- Holds the main battery socket of a spraying drone on one of its legs, where the operator plugs in before each flight.
- Datum: the leg's axis. The leg is a 20 mm aluminium tube with a 1.5 mm wall. It is highly loaded on landing and must not be drilled here.
- The socket is 38 × 19 × 44 mm. Its long axis runs square to the leg, 29.5 mm from the leg's axis, so its back face is 20 mm from it.
- Two M3 × 25 screws, 5.5 mm to either side of the leg's axis along the socket and level with each other, pass through its 19 mm thickness.
- The plug is pushed and pulled by hand along the socket, which tries to turn the part round the leg.
- The socket must come off for service without stripping the leg.
- Rain, spray and washing.
- 300 a year.

Since the leg can't be drilled, the part grips it by friction. It is a split ring, 28 mm outside on a 20.04 mm bore, with a 1.5 mm slit between two ears. One M3 screw, 17.5 mm from the leg's axis, closes it; the far ear is tapped, so no loose nut is needed.

Opposite the slit a pad 20 mm wide reaches to the socket's back face. Its two M3 threads are 7 mm long, and the screws enter them by 6 mm. The pad is solid with the ring, so the pull on the plug passes straight into the grip.

The outline is the same through the whole 15 mm thickness. It can be milled from plate in one profile, then slit and drilled in a jig. I choose 6061-T6, anodised for the wet.

The model, in FreeCAD:

```python
"""Plug clamp."""

import FreeCAD as App
import Part
from FreeCAD import Vector
from math import hypot

X = Vector(1, 0, 0)
Y = Vector(0, 1, 0)
PITCH = {3: 0.5, 4: 0.7, 5: 0.8, 6: 1.0, 8: 1.25}  # ISO coarse threads
CLEAR = {3: 3.4, 4: 4.5, 5: 5.5, 6: 6.6}  # ISO 273 clearance holes
# Bores are (at, along, d, depth, tapped), tapped: length of thread


def span(width):
    return -width / 2, width / 2


COLLAR_W = 15
SLIT = 1.5
COLLAR_EAR = 13


def pinch_holes(x, z, width, size):
    """A screw across a slit: clear in the near ear, tapped in the far one."""
    return [
        (Vector(x, width / 2, z), -Y, CLEAR[size], width / 2, 0),
        (Vector(x, -width / 2, z), Y, size, width / 2, width / 2),
    ]


LEG_D = 20
PLUG_CLAMP_D = 28
PLUG_PAD = 20
PLUG_PAD_W = 20
PLUG_CLAMP_SCREW_R = 17.5
MAIN_SOCKET_SCREWS = span(11)
PLUG_CLAMP_HOLES = [
    *pinch_holes(PLUG_CLAMP_SCREW_R, 0, COLLAR_EAR, 3),
    *[(Vector(-PLUG_PAD, y, 0), X, 3, 8, 7) for y in MAIN_SOCKET_SCREWS],
]


def rounded_block(x, length, width, radius):
    """A block from x, centred on the X axis, with rounded upright edges."""
    block = Part.makeBox(length, width, COLLAR_W, Vector(x, -width / 2, -COLLAR_W / 2))
    upright = [e for e in block.Edges if abs(e.CenterOfMass.z) < 0.01]
    return block.makeFillet(radius, upright)


def drill(shape, holes):
    """Plain and tapped holes."""
    for at, along, d, depth, tapped in holes:
        r, core = d / 2, (d - PITCH.get(d, 0)) / 2
        wide = tapped if 0 < tapped < depth else depth
        shape = shape.cut(Part.makeCylinder(r, wide + 0.5, at - along * 0.5, along))
        if wide < depth:
            shape = shape.cut(Part.makeCylinder(core, depth, at, along))
    return shape


ear = PLUG_CLAMP_SCREW_R + 4.5
base = Vector(0, 0, -COLLAR_W / 2)
clamp = Part.makeCylinder(PLUG_CLAMP_D / 2, COLLAR_W, base)
clamp = clamp.fuse(rounded_block(0, ear, COLLAR_EAR, 1.5))
clamp = clamp.fuse(rounded_block(-PLUG_PAD, PLUG_PAD, PLUG_PAD_W, 1.5)).removeSplitter()
corners = [
    e for e in clamp.Edges
    if abs(e.CenterOfMass.z) < 0.01
    and abs(hypot(e.CenterOfMass.x, e.CenterOfMass.y) - PLUG_CLAMP_D / 2) < 0.01
]
clamp = clamp.makeFillet(1.6, corners)
clamp = clamp.cut(Part.makeCylinder(LEG_D / 2 + 0.02, COLLAR_W, base))
clamp = clamp.cut(Part.makeBox(ear, SLIT, COLLAR_W, Vector(0, -SLIT / 2, -COLLAR_W / 2)))
clamp = drill(clamp, PLUG_CLAMP_HOLES)

result = clamp
Part.show(result)
```
